Four equal members run front to rear in the base of a machine cabinet: two at the outer edges between the legs, and two under a laser unit.

Requirements:
- Fit gaps of 862 mm between 60 mm wide neighbours, and be welded at both ends.
- Lie level with cross rails 30 mm high. A 2 mm floor sheet rests on top.
- The inner pair carries the 39 kg laser unit. On each runner's centre line it has two M6 screws from above, 144 and 644 mm from the front end. The fitter can work only from above.
- The outer pair carries the floor's edges, which end on the runners' centre lines, a side sheet and a door hinge.
- Sag under the laser: less than 0.5 mm.
- 240 a year.

The height is set at 30 mm by the cross rails. I make the runner 60 mm wide, like its neighbours, from rectangular S235 tube with a 3 mm wall, sawn square to 862 mm.

Each inner runner carries half the laser, 191 N. Taken at mid-span on free ends, it sags 191 × 862³/(48 × 210,000 × 68,000) = 0.18 mm, and the stress is below 10 MPa. The welded ends make it stiffer still.

The laser's screws need threads that work from above only. Two 9 mm holes with a small lead-in take M6 rivet nuts, whose heads sit almost flush under the floor sheet. They are drilled in a jig at 144 and 644 mm.

The outer pair doesn't need these holes. The floor's edge crosses their middles there, so its weld is laid in stitches that leave 30 mm free at each hole; then they do no harm. One runner for all four places saves a second part and a possible mix-up at the welding table.

CAD program (OpenSCAD, mm):

```openscad
// Bottom runner, about its middle: y runs to the rear, z up. The front end is at y = -431.

$fn = 96;
eps = 0.01;

SIDES = [-1, 1];
RIVET_HOLE = 9;
LEAD_IN = 0.5;
SHEET = 2;
TABLE_D = 1140;
CABINET_Y = 154;
TUBE = 60;
TUBE_WALL = 3;
BOTTOM_RAIL_H = 30;
LEG_Y = [CABINET_Y + SHEET + TUBE / 2, TABLE_D - SHEET - TUBE / 2];
LASER_Y = 610;
LASER_HOLES = 500;


module rounded_rectangle(w, h, r) {
    offset(r = r)
        square([w - 2 * r, h - 2 * r], center = true);
}


// A bore that locates something, with its lead-in. It goes up from z = 0.
module seat(d, depth) {
    translate([0, 0, -eps]) {
        cylinder(d = d, h = depth + 2 * eps);
        cylinder(r1 = d / 2 + LEAD_IN + eps, r2 = d / 2, h = LEAD_IN + eps);
    }
}


module tube(w, h, wall) {
    difference() {
        rounded_rectangle(w, h, 2 * wall);
        rounded_rectangle(w - 2 * wall, h - 2 * wall, wall);
    }
}


difference() {
    rotate([90, 0, 0])
        linear_extrude(LEG_Y[1] - LEG_Y[0] - TUBE, center = true)
            tube(TUBE, BOTTOM_RAIL_H, TUBE_WALL);

    for (s = SIDES)
        translate([0, LASER_Y - (LEG_Y[0] + LEG_Y[1]) / 2 + s * LASER_HOLES / 2, BOTTOM_RAIL_H / 2])
            rotate([180, 0, 0])
                seat(RIVET_HOLE, TUBE_WALL);
}
```
